Please design the piece that locates a battery pack on the robot's steel deck. A fitter lowers the pack from above and can't see its feet, so your part has to keep it from landing askew. The fitter then lines up the screw holes by hand.

Take the centre of the pack's footprint as datum. The pack is 85 mm in x, 150 in y and 200 high, and weighs 4.5 kg. At its foot, 4 mm thick ears, 66 mm wide in x, reach out to y = ±89. Four M5 screws pass the ears at x = ±25, y = ±82 and go into threads in the deck below. Your part lies between ears and deck.

The base brakes at 1 m/s², so the side load is only about 5 N, plus knocks in transport. It is used indoors. We need 200 a year.

The pack needs guiding in x, but its ears run out in y, so I choose a channel with open ends. It is laser-cut from 2 mm DC01 steel and bent twice, which needs no tool made for it, then painted. But the walls are nearly as high as the channel is wide: at the second bend the first wall's edge swings to within 2 mm of the punch's centre plane, 126 mm above its tip. A straight punch is in the way there, so the shop needs a tall gooseneck punch whose throat clears that edge.

The walls stand 90 mm above the deck, nearly half the pack's height, so the pack is upright before it lands. They are 90 mm apart inside, which leaves 2.5 mm on each side of the pack. The inside bend radius is 2 mm, so the flat floor is 86 mm wide, and the 85 mm pack stays off the bends once its screws have centred it.

The floor is 184 mm long and reaches 3 mm past each ear. Four 5.5 mm holes match the pack's, so the same screws clamp pack and tray to the deck. Above 12 mm the walls taper to 140 mm long at the top.

The part in FreeCAD (millimetres):

```python
"""Battery tray. A channel that guides the pack down to the deck, where it is screwed on. z = 0 is the deck's top; the pack's footprint lies at z = 2."""

import FreeCAD as App
import Part
from FreeCAD import Vector


def rounded_block(half_width, half_length, low, high, radius):
    """A block centred on x and y, its two long bottom edges rounded."""
    block = Part.makeBox(2 * half_width, 2 * half_length, high - low, Vector(-half_width, -half_length, low))
    edges = [e for e in block.Edges if abs(e.CenterOfMass.y) < 1e-6 and abs(e.CenterOfMass.z - low) < 1e-6]
    return block.makeFillet(radius, edges)


M5_CLEAR = 5.5
BATTERY = (85, 150, 200)
TRAY, TRAY_RADIUS, TRAY_HIGH, TRAY_FLOOR = 2, 2, 90, BATTERY[0] / 2 + 0.5  # sheet, inside radius, wall, half of the flat floor
TRAY_SIDE = [(92, 0), (92, 12), (70, TRAY_HIGH)]
BATTERY_BOLTS = [(x, y) for x in (-25, 25) for y in (-82, 82)]

half = TRAY_FLOOR + TRAY_RADIUS
length = TRAY_SIDE[0][0]
channel = rounded_block(half + TRAY, length, 0, TRAY_HIGH, TRAY_RADIUS + TRAY)
channel = channel.cut(rounded_block(half, length, TRAY, TRAY_HIGH, TRAY_RADIUS))

side = TRAY_SIDE + [(-y, z) for y, z in reversed(TRAY_SIDE)]
side_wire = Part.makePolygon([Vector(-60, y, z) for y, z in side + side[:1]])
tray = channel.common(Part.Face(side_wire).extrude(Vector(120, 0, 0)))

holes = [Part.makeCylinder(M5_CLEAR / 2, TRAY + 2, Vector(x, y, -1)) for x, y in BATTERY_BOLTS]
tray = tray.cut(holes).removeSplitter()

result = tray
Part.show(result)
```
